When a spraying drone is folded for the road, each arm is held against the body by one clip. The arm is a 40 mm tube that swings in level from outside and comes to rest with its axis 62.7 mm from the body's flat side wall. It isn't quite parallel to the wall: its outer end stands away by 2.4° at two of the clips and by 4.3° at the other two. The wall offers four fixing points for 3 mm screws: two rows, 25 and 57 mm to one side of the tube's axis, with 30 mm between the points of a row along the tube. The tube should snap in by hand and let go at a pull of 40 to 100 N at the clip, with no loose parts, in dust and spray chemicals. It must also stop the arm's swing. 8,000 are needed a year.

The clip must bend at every use and still stand stiffly 63 mm off the wall, so one moulding in glass-filled PA6 does both jobs. The jaws are bored 41.6 mm, which lets a dirty or skewed tube seat. Their closed side is the stop for the swing.

The far jaw is a free arc 3.5 to 4 mm thick with a barb at its lip. The barb leaves the mouth about 2.6 mm narrower than the tube, so the jaw springs by that much. I estimate release at about 65 N, to be tested. Both lips flare outward to lead the tube in.

The near jaw stands on a triangular web down to a base plate 3.4 mm thick and 37 mm wide, which carries the four screws. The web is 23 mm wide but hollowed from one side into cells with a 2.5 mm floor. That avoids sink marks and lets the mould open along the tube, with one slide for the back and the screw holes.

The model, in CadQuery:

```python
"""Parking clip. x out from the wall, y along the folded arm, z from the screws toward the jaws; the origin lies on the wall, level with the tube's axis. The far jaw springs to let the tube past its barb, at a pull of about 65 N at the clip."""

import math
import cadquery as cq

SIDES = (1, -1)
COVER_WALL = 2
FINE_DRAFT = 0.6
COVER_COVE = COVER_WALL / 2
CLEAR = {3: 3.4, 4: 4.5, 5: 5.5, 6: 6.6}  # ISO 273 clearance holes
CLIP_W, CLIP_BASE_W, CLIP_BASE, CLIP_REACH, CLIP_BORE, CLIP_JAW, CLIP_BARB = 23, 37, 3.4, 62.7, 41.6, 4, (11.8, 3.7)
CLIP_SCREWS = [(s * 15, z) for z in (-25, -57) for s in SIDES]


def slope(angle):
    return math.tan(math.radians(angle))


def rect(x0, x1, y0, y1):
    return [(x0, y0), (x1, y0), (x1, y1), (x0, y1)]


def anticlockwise(points):
    return list(points) if sum(a[0] * b[1] - a[1] * b[0] for a, b in zip(points, [*points[1:], points[0]])) > 0 else list(points)[::-1]


def shrunk(points, by):
    """The outline with every side moved inward."""
    corners = [cq.Vector(*p) for p in anticlockwise(points)]
    inward = [cq.Vector(0, 0, 1).cross(b - a).normalized() for a, b in zip(corners, corners[1:] + corners[:1])]
    moved = [p + (m + n) * (by / (1 + m.dot(n))) for p, m, n in zip(corners, inward[-1:] + inward, inward)]
    return [(p.x, p.y) for p in moved]


def prism(points, z0, z1, draft, on):
    """The outline at z0, drawn to z1 and narrowing by the draft."""
    ends = ((anticlockwise(points), z0), (shrunk(points, abs(z1 - z0) * slope(draft)), z1))
    foot, top = ([on.toWorldCoords((*p, z)) for p in outline] for outline, z in ends)
    sides = zip(foot, foot[1:] + foot[:1], top[1:] + top[:1], top)
    faces = [cq.Face.makeFromWires(cq.Wire.makePolygon(corners, close=True)) for corners in (foot, top, *sides)]
    return cq.Workplane(obj=cq.Solid.makeSolid(cq.Shell.makeShell(faces)))


def hollow(points):
    """A pocket from the ribbed side with all its edges rounded, so that it leaves no sharp inside corner in the clip."""
    core = prism(shrunk(points, COVER_COVE - 2 * slope(FINE_DRAFT)), CLIP_W + 2, 2.5 + COVER_COVE, FINE_DRAFT, CLIP_PARTING)
    return core.shell(COVER_COVE).union(core)


CLIP_WEB = [(CLIP_BASE - 1, -62), (15, -62), (23, -39), (36, -27), (51, -20.4), (41, 6), (20, -14), (CLIP_BASE - 1, -20)]
CLIP_PARTING = cq.Plane((0, CLIP_W / 2, 0), (1, 0, 0), (0, -1, 0))  # the smooth side; the ribbed one faces -y

bore, outer, draft = CLIP_BORE / 2, CLIP_BORE / 2 + CLIP_JAW, CLIP_W * slope(FINE_DRAFT)
jaws = cq.Plane((CLIP_REACH, CLIP_W / 2, 0), (1, 0, 0), (0, -1, 0))

clip = (
    cq.Workplane("XY", origin=(CLIP_REACH, CLIP_W / 2, 0))
    .polyline([(bore, 0), (outer, 0), (outer - draft, -CLIP_W), (bore + draft, -CLIP_W)])
    .close()
    .revolve(360, (0, 0, 0), (0, 1, 0))
    .intersect(cq.Workplane("XY").box(CLIP_REACH, 100, 100, centered=(False, True, True)))
)
clip = clip.union(prism([(-0.5, bore + 0.02), (6, bore - 0.4), (CLIP_BARB[0], bore - CLIP_BARB[1]), (21, bore + 2.6), (19.2, bore + 5.8), (11, outer - 2.6), (5.5, outer - 0.6), (-0.5, outer - 0.03)], 0, CLIP_W, FINE_DRAFT, jaws))
clip = clip.union(prism([(-0.5, 0.03 - outer), (8.5, 0.4 - outer), (17, -outer - 2), (18, -bore - 2.5), (9, 0.5 - bore), (-0.5, -bore - 0.02)], 0, CLIP_W, FINE_DRAFT, jaws))

tube_room = cq.Workplane(jaws).workplane(offset=-1).circle(outer - 0.5).extrude(CLIP_W + 2)
clip = clip.union(prism(CLIP_WEB, 0, CLIP_W, FINE_DRAFT, CLIP_PARTING).cut(tube_room))

wall_side = cq.Workplane("XY", origin=(0, 0, -70)).box(10, 100, 70, centered=(False, True, False))
clip = clip.union(prism(rect(-1, CLIP_BASE + 0.3, -63, -19), 0, CLIP_W, FINE_DRAFT, CLIP_PARTING).intersect(wall_side))

hollows = [[(CLIP_BASE, -59.8), (13.4, -59.8), (17.2, -49), (CLIP_BASE, -49)], [(CLIP_BASE, -47), (17.9, -47), (21.2, -37.5), (CLIP_BASE, -37.5)], [(CLIP_BASE, -35.5), (22.6, -35.5), (20.5, -16.3), (CLIP_BASE, -22)],
           [(24.4, -34.6), (34.8, -25.2), (46.5, -19.9), (41.5, -12.8), (22.5, -15.2)], [(24.6, -12.9), (40.4, -10.8), (38.2, 0.2)]]
for h in hollows:
    clip = clip.cut(hollow(h))

flanges = (
    cq.Workplane("YZ")
    .pushPoints([(s * (CLIP_W + CLIP_BASE_W) / 4, (-62.6 - 19.4) / 2) for s in SIDES])
    .rect((CLIP_BASE_W - CLIP_W) / 2, 62.6 - 19.4)
    .extrude(CLIP_BASE)
)
screws = cq.Workplane("YZ", origin=(-1, 0, 0)).pushPoints(CLIP_SCREWS).circle(CLEAR[3] / 2).extrude(CLIP_BASE + 2)
clip = clip.union(flanges).cut(screws)

result = clip
```
